- Covers the belt on one side of a robot's forearm, against leather dust and fingers.
- Datum: the forearm's mid-plane, and the wrist's pitch axis square to it. Positions run toward the elbow, then across.
- Seat: a milled face 46 mm from the mid-plane, under a 1 mm seal. Six M3 threads at -34, ±20; 51, ±36; and 148, ±32 mm.
- Belt: pulleys up to 27 mm across, at 0 and 110 mm on the centre line. They end 60.5 mm from the mid-plane.
- The casting's rounded skin runs on across the joint and would swell to 58 mm from the mid-plane.
- Painted. 40 a year.

A shell that simply carried on the forearm's skin would have its inside at 58 - 2.5 = 55.5 mm, and the pulleys reach 60.5 mm. Widening the whole forearm for that would be clumsy. Only a panel of 146 x 36 mm over the belt is raised, to 64 mm. Its inside is then at 61.5 mm, 1 mm clear of the pulleys, and its sides slope down into the skin.

The free-form shell has a 2.5 mm wall and columns inside for the screws. PA12 printed from powder makes that without a mould, which 40 a year wouldn't repay.

The screws' heads sit 4 mm above the seal, in 6.5 mm wells. Near the edges the skin is too low to hide them fully. At the two screws nearest the elbow, at 148, ±32 mm, it is too low even to seat them: it lies 3.7 mm above the seal on the screw's axis, and about 2 mm at the head's outer edge. Less than half of each head would bear, and tightening would tilt it and bend the screw. So each of these two has a boss 7 mm across, with a flat top 4 mm above the seal. The skin meets the seat at a flat angle and would end in a feather edge, so the rim rises upright for its first 1 mm.

The part in CadQuery (millimetres):

```python
"""Wrist belt cover. X runs out from the forearm's mid-plane, Y toward the elbow and Z across; the wrist's pitch axis is at Y = -351."""

import math
import cadquery as cq

FOREARM_L = 351
DRAFT = math.tan(math.radians(1.5))
COVER_WALL = 2.5
COVER_GRIP = 4
GASKET_T = 1
# rows: along, across from and to, along the pull from and to, fullness
FOREARM = [(85, -51, 51, -51, 51, 2), (110, -49, 49, -49, 49, 2), (155, -43, 43, -45, 45, 2.3), (176, -43, 43, -45, 45, 3),
           (200, -54, 54, -46, 46, 4), (225, -58, 58, -46, 46, 5), (397, -58, 58, -46, 46, 5)]
BARREL_DEPTH = 46
SEAM_X = 46
SEAM_BOX = (-60, 180, -60, 60)
COVER_BOLTS = [(-34, 20), (-34, -20), (51, 36), (51, -36), (148, 32), (148, -32)]
COLUMN_D = 14.5
CLEARANCE = 3.4
HEAD = 5.5
WRIST_LAND = 1  # the wrist's covers meet their seam at a flat angle, so their rim ends in an upright land
WRIST_BOSS_D = 7  # the skin is too low to seat the heads of the two screws nearest the elbow, so they stand on bosses
BELT_PANEL, BELT_PANEL_X = (-18, 128, -18, 18), 64  # raised over the wrist's belt


def grown(box, by):
    return box[0] - by, box[1] + by, box[2] - by, box[3] + by


def section(along, x0, x1, z0, z1, n, slope):
    """A superellipse across the forearm: n = 2 is an ellipse, 6 nearly square. Full ones lean in from z = 0 by slope, the draft."""
    x, half, edges = (x0 + x1) / 2, (x1 - x0) / 2, []
    for high in (z1, z0):
        lean = min(slope * abs(high) * min(max(n - 2, 0.1), 1), 0.6 * half)
        turns = [k * math.pi / 400 for k in range(401)]
        rise = [abs(math.sin(t)) ** (2 / n) if 0 < k < 400 else 0 for k, t in enumerate(turns)]
        fine = [cq.Vector(x + (half - lean * r) * math.copysign(abs(math.cos(t)) ** (2 / n), math.cos(t)), -along, high * r)
                for t, r in zip(turns, rise)]
        run = [0]
        for a, b in zip(fine, fine[1:]):
            run.append(run[-1] + (b - a).Length)
        points, i = [fine[0]], 0
        for k in range(1, 12):
            s = run[-1] * k / 12
            while run[i + 1] <= s:
                i += 1
            points.append(fine[i] + (fine[i + 1] - fine[i]) * ((s - run[i]) / (run[i + 1] - run[i])))
        points.append(fine[-1])
        ways = [cq.Vector(-lean, 0, way * high).normalized() * (run[-1] / 12) for way in (1, -1)]
        edges.append(cq.Edge.makeSpline(points, tangents=ways, parameters=list(range(13)), scale=False))
    return cq.Wire.assembleEdges(edges)


def closing(row, depth):
    """Rows that close the end over depth, as a barrel about the row's width."""
    along, x0, x1, z0, z1, n = row
    return [(along - depth * (1 - math.sqrt(1 - f * f)), x0, x1, z0 * f, z1 * f, n)
            for f in (0.12, 0.2, 0.3, 0.4, 0.5, 0.6, 0.7, 0.8, 0.87, 0.93, 0.97, 0.99, 1)]


def even(rows):
    """Rows at even steps, on curves that pass through the given ones and never overshoot them."""
    steps = [math.hypot(b[0] - a[0], max(abs(v - u) for u, v in zip(a[1:5], b[1:5]))) for a, b in zip(rows, rows[1:])]
    rates = [[(v - u) / h for u, v in zip(a, b)] for a, b, h in zip(rows, rows[1:], steps)]
    slopes = [rates[0], *([2 * p * q / (p + q) if p * q > 0 else 0 for p, q in zip(a, b)] for a, b in zip(rates, rates[1:])), rates[-1]]
    out, count = [], min(max(round(sum(steps) / 15), 20), 40)
    for i in range(count):
        s, k = i * sum(steps) / (count - 1), 0
        while k < len(steps) - 1 and s > steps[k]:
            s, k = s - steps[k], k + 1
        t, h = s / steps[k], steps[k]
        out.append([(1 + 2 * t) * (1 - t) ** 2 * a + t * (1 - t) ** 2 * h * p + t * t * (3 - 2 * t) * b + t * t * (t - 1) * h * q
                    for a, b, p, q in zip(rows[k], rows[k + 1], slopes[k], slopes[k + 1])])
    return out


def beside(rows):
    return [(rows[max(k - 1, 0)], rows[min(k + 1, len(rows) - 1)]) for k in range(len(rows))]


def skin(wall=0):
    """The forearm's smooth outer body, or with wall the room inside it."""
    rows = [(r[0], *(r[i] + wall * math.hypot(1, (b[i] - a[i]) / (b[0] - a[0])) * (1 if i % 2 else -1) for i in range(1, 5)), r[5])
            for r, (a, b) in zip(FOREARM, beside(FOREARM))]
    first, *middle, last = rows
    first = (first[0] + wall, *first[1:])
    last = (last[0] - wall, *last[1:])
    rows = even([first, *middle, *reversed(closing(last, BARREL_DEPTH - wall))])
    steep = [min(math.hypot(1, max(abs(b[1] - a[1]), abs(b[2] - a[2])) / (b[0] - a[0])), 4) for a, b in beside(rows)]
    return cq.Workplane(obj=cq.Solid.makeLoft([section(*r, DRAFT * s) for r, s in zip(rows, steep)]))


def seam(offset):
    """The cover's seam plane, raised by offset, with its origin on the wrist's axis."""
    return cq.Workplane("YZ", origin=(SEAM_X + GASKET_T + offset, -FOREARM_L, 0))


def rod(d, z0, z1, points):
    """Cylinders square to the seam, one at each point."""
    return seam(z0).pushPoints(points).circle(d / 2).extrude(z1 - z0)


def block(box, z0, z1):
    u0, u1, v0, v1 = box
    return seam(z0).center((u0 + u1) / 2, (v0 + v1) / 2).rect(u1 - u0, v1 - v0).extrude(z1 - z0)


def belt_panel(wall):
    low, high = SEAM_X + 4, BELT_PANEL_X - wall
    outlines = []
    for x, g in ((low, 6 - wall), (high, -0.6 * wall)):
        u0, u1, v0, v1 = grown(BELT_PANEL, g)
        outline = cq.Sketch().rect(u1 - u0, v1 - v0).vertices().fillet(BELT_PANEL[3] - 1 + g).reset()
        outlines.append(outline.moved(cq.Location(cq.Vector(0, 0, x - low))))
    middle = (BELT_PANEL[0] + BELT_PANEL[1]) / 2
    return cq.Workplane("YZ", origin=(low, middle - FOREARM_L, 0)).placeSketch(*outlines).loft(ruled=True)


room = (
    skin(COVER_WALL)
    .union(belt_panel(COVER_WALL))
    .intersect(block(grown(SEAM_BOX, -COVER_WALL), -1, 60))
    .cut(rod(COLUMN_D, -2, 61, COVER_BOLTS))
)

outer = skin()
cover = (
    outer
    .union(belt_panel(0))
    .intersect(block(SEAM_BOX, 0, 60))
    .cut(room)
    .union(rod(WRIST_BOSS_D, WRIST_LAND, COVER_GRIP, COVER_BOLTS[-2:]))
    .cut(rod(CLEARANCE, -1, 60, COVER_BOLTS))
    .cut(rod(HEAD + 1, COVER_GRIP, 60, COVER_BOLTS))
)

# the upright land: the rim keeps to the skin's outline at the land's height
outline = outer.intersect(block(SEAM_BOX, WRIST_LAND, 60)).faces("<X").val()
land = cq.Solid.extrudeLinear(outline.moved(cq.Location(cq.Vector(-30, 0, 0))), cq.Vector(60, 0, 0))

result = cover.intersect(cq.Workplane(obj=land))
```
